- One of two uprights that carry a rover's sensor deck above its front tub, and a light bar ahead of it.
- Datum: the point of the deck's top face under the lidar, midway between its sides and 119 mm behind its front edge; y aft, z up.
- Tub side: flat, top edge at z = −217, three M8 threads at z = −240, y = −69, 46 and 166.
- Deck flange: M6 bolts at z = −35, y = −99 and 176, and lamp bracket bolts at y = −29 and 57. The deck rests on two 6 mm dowels at z = −54, y = −80 and 150. Its underside is at z = −6.
- Light bar: 2 kg, an M8 bolt in each end at y = −171, z = −19.
- A lamp cable in a 14 mm grommet passes at y = 14, z = −85.
- Load: 125 N sideways at the deck bolts, from people grabbing the top.
- Outdoors, wet. Two per rover, six a year.

A flat plate does it all: 8 mm 5052, laser-cut, with every hole square to the face, so the same piece serves left and right.

Sideways is its weak direction. 125 N at the deck bolts, 182 mm above the tub's edge, makes 23 N m. Over a plate 312 mm long and 8 mm thick that is 7 MPa and about 0.3 mm of lean, so the sensors stay steady. The bolts sit 15 mm above the plate's lower edge, so prying loads each of the three by about 0.6 kN.

A horn at the top reaches forward to the light bar, clear of the deck's front edge. The M6 threads are tapped into the plate, which spares nuts behind it. The dowel holes are reamed to a press fit in a jig, because they set the deck's height and its place fore and aft.

The part in CadQuery (millimetres):

```python
"""Cheek: y and z from the deck's datum, x from the middle of the plate's thickness."""

import cadquery as cq

CLEAR = {3: 3.4, 4: 4.5, 5: 5.5, 6: 6.6, 8: 9, 10: 11}


def grid(us, vs):
    return [(u, v) for u in us for v in vs]


TYRE_R = 295
AXLE_Y = 355
TUB_OUT = 142
SIDE_BOLTS = grid((-140, -20, 95), (170,))
DOWEL_PRESS = 0.02
DECK_Y, DECK_Z = -381, 705
DECK_FRONT = -119
DECK_BACK = 196
CHEEK_T, CHEEK_Z = 8, (-255, -16)
DECK_BOLTS, LAMP_BOLTS = grid((-99, 176), (-35,)), grid((-29, 57), (-35,))
DECK_PINS = grid((-80, 150), (-54,))
DECK_PIN = (6, 14)
LIGHT_AT = (-171, -19)
LAMP_CABLE = (14, -85)
GROMMET_D = 14


def plate(corners, thick):
    """A plate across x through corners (y, z, radius), its thickness centred on x = 0."""
    body = cq.Workplane("YZ").polyline([corner[:2] for corner in corners]).close().extrude(thick / 2, both=True)
    for y, z, radius in corners:
        body = body.edges(cq.selectors.NearestToPointSelector((0, y, z))).fillet(radius)
    return body


CHEEK_BOLTS = [(-AXLE_Y - y - DECK_Y, TYRE_R + z - DECK_Z) for y, z in SIDE_BOLTS]
CHEEK_FRONT = -AXLE_Y - TUB_OUT - DECK_Y
CHEEK_TAPS = DECK_BOLTS + LAMP_BOLTS


def make_cheek():
    (low, top), (y, z) = CHEEK_Z, LIGHT_AT
    corners = [
        (CHEEK_FRONT, low, 5),
        (DECK_BACK, low, 5),
        (DECK_BACK, top, 5),
        (DECK_FRONT - 6, top, 4),
        (DECK_FRONT - 18, z + 16, 8),
        (y - 16, z + 16, 14),
        (y - 16, z - 16, 14),
        (CHEEK_FRONT, z - 16, 8),
    ]
    return (
        plate(corners, CHEEK_T)
        .copyWorkplane(cq.Workplane("YZ", origin=(CHEEK_T / 2, 0, 0)))
        .pushPoints(CHEEK_BOLTS + [LIGHT_AT]).hole(CLEAR[8])
        .pushPoints([LAMP_CABLE]).hole(GROMMET_D)
        .pushPoints(CHEEK_TAPS).hole(6)
        .pushPoints(DECK_PINS).hole(DECK_PIN[0] - DOWEL_PRESS)
    )


result = make_cheek()
```
